This part closes the underside of an undercounter freezer's foam-filled cabinet and steps up over the compressor bay; 2,000 are needed a year, for rooms up to 32 °C. Measured from the cabinet's centre line, front face and underside, the bay starts 325.5 mm back and is 232 high, the rear face lies 545 back, and liquid foam must be kept in along side panels (inner faces 593.8 apart, front, bottom and rear flanges 540 apart), two foot rails 31.75 × 9.5 centred 280 either side, a plastic front frame ending 13 up, and a flat back panel. A 9 mm door magnet grips the front 16 to 25 up; a 24 mm vent tube enters the bay 38 left and 180 up, an M4 earth point sits 120 left and 200 up, two pipes in 12 mm grommets pass 215 and 246 right, 515 back, and a door rest's M5 screws sit 144 left, 18 and 42 back.

The brief asks for a foam-tight bottom with a step in it and a front edge that a magnet can hold. I use 0.61 mm galvanised steel, laser cut, folded and powder coated; stainless 304 would not attract the magnet. The earth point's hole is masked before coating, 12 mm across on both faces, or the paint would insulate the floor from its earth. Foam backs the sheet and the rails carry the feet, so it can be this thin.

Four parallel bends make sill, floor, bay front, bay ceiling and rear flange from one blank, so no seam runs across the bay. The front flange is 26 high: it covers the magnet's full width and laps the plastic frame by 13. The rear flange, 27.5 high, gives the back panel a face to seal on.

The floor is 539.6 wide and fits between the sides' bottom flanges. The bay's front and ceiling widen to 593.4, because the sides have no flange there to close against. At 593.8 they would fill the whole space between the side panels and leave nothing for paint and folding error; sealant shuts the 0.2 on each side. Notches clear the rails by 0.5 on the inner side and 0.2 above, and leave 1.0 between rail and side panel, gaps that sealant can shut.

CAD program (CadQuery, mm):

```python
"""Floor. The cabinet's front face is at y = 50 and its underside at z = 20; x = 0 is the centre line."""

from itertools import pairwise
import cadquery as cq

SKIN = 0.61
HALF = 297.5
FRONT = 50
REAR = 595
BASE = 20
LIP = 27.5
SEAM = 0.2
INSIDE, INFILL = HALF - SKIN, HALF - LIP - SEAM
SILL_Z = 46
BAY_Z = 252  # ceiling of the compressor bay
RAIL_W = 31.75
RAIL_T = 9.525
FOOT_X = 280
NUT_PITCH = 24
ROOM_X = 215
STEP_Y = 293
WALL = HALF - ROOM_X
BAY_Y = STEP_Y + WALL
BREAKER_T = 2.5
LINER_Y = FRONT + SKIN + BREAKER_T
SLEEVE_D = 24
VENT_X = -38
VENT_Z = 200
REST_X = -144
REST_NUT_Y = 80
GROMMET_D = 12
FRAME_LOOP = (4.8, 0.75, 10)
FRAME_X = 268
FRAME_Y = LINER_Y + FRAME_LOOP[0] / 2
EXCHANGER_Y = 510
EXCHANGER_SLANT = 2.5
GRID_X = 215
DRIER_AT = (GRID_X, 565, 110)
RIVET_D = 6
FLOOR_STUD = (-120, BAY_Y, 220)  # earth point; masked 12 across on both faces before coating
CLEAR = {3: 3.4, 4: 4.5, 5: 5.5, 6: 6.6, 8: 9}


def slanted(*point):
    """Cabinet position of a point given in axes that start at (FRAME_X, FRAME_Y) and are turned by EXCHANGER_SLANT degrees; one of the two pipes is placed so."""
    frame = cq.Location((FRAME_X, FRAME_Y, 0), (0, 0, 1), EXCHANGER_SLANT)
    return (frame * cq.Location(point)).toTuple()[0]


RETURN_AT = slanted(0, EXCHANGER_Y, 145)


def block(xs, ys, zs):
    size = [abs(b - a) for a, b in (xs, ys, zs)]
    return cq.Workplane("XY").box(*size).translate(tuple(sum(span) / 2 for span in (xs, ys, zs)))


def holes(d, plane, points, reach=8):
    """Cutters for holes square to the plane."""
    tools = cq.Workplane("XY")
    for p in points:
        tools = tools.add(cq.Workplane(plane, origin=p).circle(d / 2).extrude(reach, both=True))
    return tools.combine()


def fold(span, t, *corners):
    """Sheet bent at the corners with an inside radius of t; it lies left of their line."""
    line = [cq.Vector(*p) for p in corners]
    ways = [(b - a).normalized() for a, b in pairwise(line)]
    normals = [cq.Vector(-w.y, w.x) for w in ways]
    turns = list(pairwise([normals[0], *normals, normals[-1]]))
    other = [p + (a + b) * (t / (1 + a.dot(b))) for p, (a, b) in zip(line, turns)]
    section = cq.Sketch().polygon([*line, *other[::-1], line[0]])
    for p, q, (a, b) in list(zip(line, other, turns))[1:-1]:
        outer, inner = (p, q) if a.cross(b).z > 0 else (q, p)
        for corner, radius in ((outer, 2 * t), (inner, t)):
            nearest = cq.selectors.NearestToPointSelector(corner.toTuple())
            section = section.vertices(nearest).fillet(radius).reset()
    return cq.Workplane("YZ", origin=(span[0], 0, 0)).placeSketch(section).extrude(span[1] - span[0])


NUT_HOLES = (-NUT_PITCH / 2, NUT_PITCH / 2)

over_rail = BASE + SKIN + RAIL_T + SEAM
floor = fold((-INFILL, INFILL), SKIN, (FRONT, SILL_Z), (FRONT, BASE), (BAY_Y, BASE), (BAY_Y, BAY_Z), (REAR, BAY_Z), (REAR, BAY_Z + LIP))
for wing in ((SEAM - INSIDE, -INFILL), (INFILL, INSIDE - SEAM)):
    floor = floor.union(fold(wing, SKIN, (BAY_Y, over_rail), (BAY_Y, BAY_Z), (REAR - 2 * SKIN, BAY_Z)))
for s in (-1, 1):  # the base rails pass into the bay
    floor = floor.cut(block((s * (FOOT_X - RAIL_W / 2 - 0.5), s * HALF), (BAY_Y - 3, BAY_Y + 1), (0, over_rail)))
floor = (
    floor.cut(holes(SLEEVE_D + SEAM, "XZ", [(VENT_X, BAY_Y, VENT_Z)]))
    .cut(holes(GROMMET_D, "XY", [(*p[:2], BAY_Z) for p in (RETURN_AT, DRIER_AT)]))
    .cut(holes(CLEAR[5], "XY", [(REST_X, REST_NUT_Y + y, BASE) for y in NUT_HOLES]))
    .cut(holes(RIVET_D, "XZ", [FLOOR_STUD]))
)

result = floor
```
